- Rear plate of a welding robot's base; every supply line plugs in here.
- Datum: panel centre, seen from inside; u right, v up.
- Base: recess 230 × 156 mm; M4 threads at (±106.5, ±69.5) and (±52, ±69.5). A 5 mm foam gasket, 13 mm wide, is squeezed to 3.5 on spacers.
- Power socket: cut-out 35 × 85, M4 on 32 × 103. Encoder socket: 35 × 65, M4 on 32 × 83. Both are 57 wide over their levers.
- Welding socket: M20, with a key 4 wide and 2.5 high.
- Gas and grease unions: M16 each.
- Battery box: 34 × 58, two M4 at 48, changed from outside. Its circuit board, 84 × 50 with holes on 76 × 42, stands behind it.
- One M4 earth screw.
- Plugs are pulled by hand. Dust, splashes, IP54. 300 a year.

Layout decides this part, since the panel is full. The power socket stands at u = −76 and the encoder socket at −8. At 68 mm apart, 11 mm remains between their levers. That is too narrow for a finger, but the levers are worked by their cross bars, above and below each socket. The unions share a column at u = 34. The battery takes the upper right, and the welding socket the corner below it.

The panel is 226 × 152 mm, 2 mm clear of the recess all round. It is laser-cut from 4 mm DC01, then tapped and reamed in a jig, and painted. The threads, the reamed holes and the earth lug's seat on the inside are masked, so the lug lies on bare steel and the standoffs still press in. Four millimetres gives an M4 screw more than five threads, so sockets, battery and earth screw need no nuts behind the panel. It also stiffens the plate between its eight rim screws, which have to squeeze the foam evenly.

The welding socket's hole has a notch for its key, so a pulled cable can't turn it. Four reamed 4.2 mm holes take pressed standoffs, which hold the board upright behind the battery.

The part in build123d (millimetres):

```python
"""Connector panel."""

import math
from typing import NamedTuple
from build123d import *

PITCH = {3: 0.5, 4: 0.7, 5: 0.8, 6: 1, 8: 1.25, 10: 1.5, 12: 1.75}
CLEAR = {3: 3.4, 4: 4.5, 5: 5.5, 6: 6.6, 8: 9, 10: 11}
PANEL_W = 226
PANEL_H = 152
PANEL_T = 4
PANEL_RIM = 13
PANEL_INNER_SCREWS = 104
PANEL_EARTH = (-42, -55)
SOCKETS, SOCKET_CUT, SOCKET_SCREWS = ((-76, 0), (-8, -15)), ((35, 85), (35, 65)), ((32, 103), (32, 83))  # size 16 B and 10 B bulkhead housings
WELD_SOCKET, GAS_UNION, DRAIN_UNION = (84, -48, 20), (34, -50, 16), (34, -2, 16)  # place and thread
NOSE_W, NOSE_H = 4, 2.5  # the key that keeps a bulkhead connector from turning
BOARD_HOLES = (76, 42)
BATTERY_AT = (73, 19)
BATTERY = (34, 58, 18)
BATTERY_EARS = 48
Z = Vector(0, 0, 1)
CUT = Mode.SUBTRACT
BOTH = (1, -1)


def at(point, way, across=None):
    """A place whose z points along way."""
    return Plane(origin=point, x_dir=across, z_dir=way).location


def polar(r, degrees):
    return r * math.cos(math.radians(degrees)), r * math.sin(math.radians(degrees))


def evenly(count, start=0.0):
    return [start + 360 * k / count for k in range(count)]


def four(a, b):
    return [(a / 2 * i, b / 2 * j) for i in BOTH for j in BOTH]


def upward(wire):
    face = Face(wire)
    return face if face.normal_at().Z > 0 else -face


def outline(corners):
    """A face through corners (u, v), or (u, v, radius) where they are round."""
    face = upward(Wire.make_polygon([c[:2] for c in corners]))
    for u, v, r in (c for c in corners if len(c) > 2):
        face = face.fillet_2d(r, [min(face.vertices(), key=lambda p: math.dist((p.X, p.Y), (u, v)))])
    return face


def oblong(u0, u1, v0, v1, r=0):
    return outline([(u, v, r) if r else (u, v) for u, v in ((u0, v0), (u1, v0), (u1, v1), (u0, v1))])


def spun(profile, place=None):
    """A profile of (radius, z), or (radius, z, fillet), revolved about z."""
    section = Plane.XZ * outline(profile) if any(len(p) > 2 for p in profile) else Face(Wire.make_polygon([(r, 0, z) for r, z in profile]))
    solid = Solid.revolve(section, 360, Axis.Z)
    return place * solid if place else solid


class Holes(NamedTuple):
    """Holes from the points `at` into the metal, against `way`. Raw metal stands `top` above them; `head` is a counterbore down to them."""

    way: Vector
    at: list
    d: float
    depth: float
    kind: str = "clear"  # or "blind", "ream", "tap", "tap through", "sunk tap"
    top: float = 0
    head: float = 0
    fine: float = 0
    drilled: float = 0  # depth of the core hole, where it runs on
    pointed: bool = False  # it ends in the point of a twist drill

    @property
    def pitch(self):
        return self.fine or PITCH[self.d]

    @property
    def core_depth(self):
        return self.drilled or self.depth + {"tap": 3 * PITCH.get(self.d, 0), "ream": 2}.get(self.kind, 0)

    def solids(self):
        r, core = self.d / 2, (self.d - (self.pitch if "tap" in self.kind else 0.2)) / 2
        profile = [(0, self.top), (r, self.top), (r, -self.depth)]
        if self.head:
            head = self.head / 2
            profile[1:2] = [(head + self.top, self.top), (r, r - head)] if self.kind == "sunk tap" else [(head, self.top), (head, 0), (r, 0)]
        if self.core_depth > self.depth:
            profile += [(core, -self.depth), (core, -self.core_depth)]
        hole = spun(profile + [(0, -self.core_depth - 0.6 * core * self.pointed)] if self.depth else [(0, self.top), (self.head / 2, self.top),
            (self.head / 2, 0), (0, 0)])
        return [at(p, self.way) * hole for p in self.at]

    def threads(self):
        return [{"male": False, "d": self.d, "pitch": self.pitch, "from": Vector(p), "to": Vector(p) - self.way * self.depth} for p in self.at]


def machine(cuts):
    if tools := [solid for cut in cuts for solid in cut.solids()]:
        add(tools, mode=CUT)


PANEL_SCREWS = four(PANEL_W - PANEL_RIM, PANEL_H - PANEL_RIM) + four(PANEL_INNER_SCREWS, PANEL_H - PANEL_RIM)


def flat_holes(points, d, thickness, kind="clear"):
    return Holes(Z, [(p[0], p[1], thickness) for p in points], d, thickness, kind)


def circle(d, angles):
    return [polar(d / 2, a) for a in angles]


def plate(face, thickness, holes=(), windows=(), drilled=()):
    """A flat piece: holes are (u, v, diameter), windows are faces, and drilled ones are made after cutting."""
    with BuildPart() as sheet:
        with BuildSketch():
            add(face)
            for u, v, d in holes:
                with Locations((u, v)):
                    Circle(d / 2, mode=CUT)
            for window in windows:
                add(window, mode=CUT)
        extrude(amount=thickness)
        machine(drilled)
    return sheet.part


def sized(points, d):
    return [(u, v, d) for u, v in points]


def shifted(points, by):
    return [(u + by[0], v + by[1]) for u, v in points]


def nose_notch(u, v, thread):
    """Takes the key of a bulkhead connector."""
    return oblong(u - NOSE_W / 2 - 0.15, u + NOSE_W / 2 + 0.15, v, v + thread / 2 + NOSE_H + 0.5)


SOCKET_POINTS = [p for centre, pattern in zip(SOCKETS, SOCKET_SCREWS) for p in shifted(four(*pattern), centre)]
BOARD_POINTS, BATTERY_POINTS = shifted(four(*BOARD_HOLES[::-1]), BATTERY_AT), shifted(circle(BATTERY_EARS, evenly(2)), BATTERY_AT)
PANEL_DRILLED = [flat_holes([*SOCKET_POINTS, *BATTERY_POINTS, PANEL_EARTH], 4, PANEL_T, "tap through"),
                 flat_holes(BOARD_POINTS, 4.2, PANEL_T, "ream")]
PANEL_FACE = lambda inset=0: oblong(inset - PANEL_W / 2, PANEL_W / 2 - inset, inset - PANEL_H / 2, PANEL_H / 2 - inset, 4)
drilled = PANEL_DRILLED

cuts = [*zip(SOCKETS, SOCKET_CUT), (BATTERY_AT, (BATTERY[0] + 1, BATTERY[1] + 1))]
windows = [oblong(u - w / 2, u + w / 2, v - h / 2, v + h / 2, 2) for (u, v), (w, h) in cuts]
holes = sized(PANEL_SCREWS, CLEAR[4]) + [(u, v, d + 0.5) for u, v, d in (WELD_SOCKET, GAS_UNION, DRAIN_UNION)]

result = plate(PANEL_FACE(), PANEL_T, holes, [*windows, nose_notch(*WELD_SOCKET)], drilled)
```
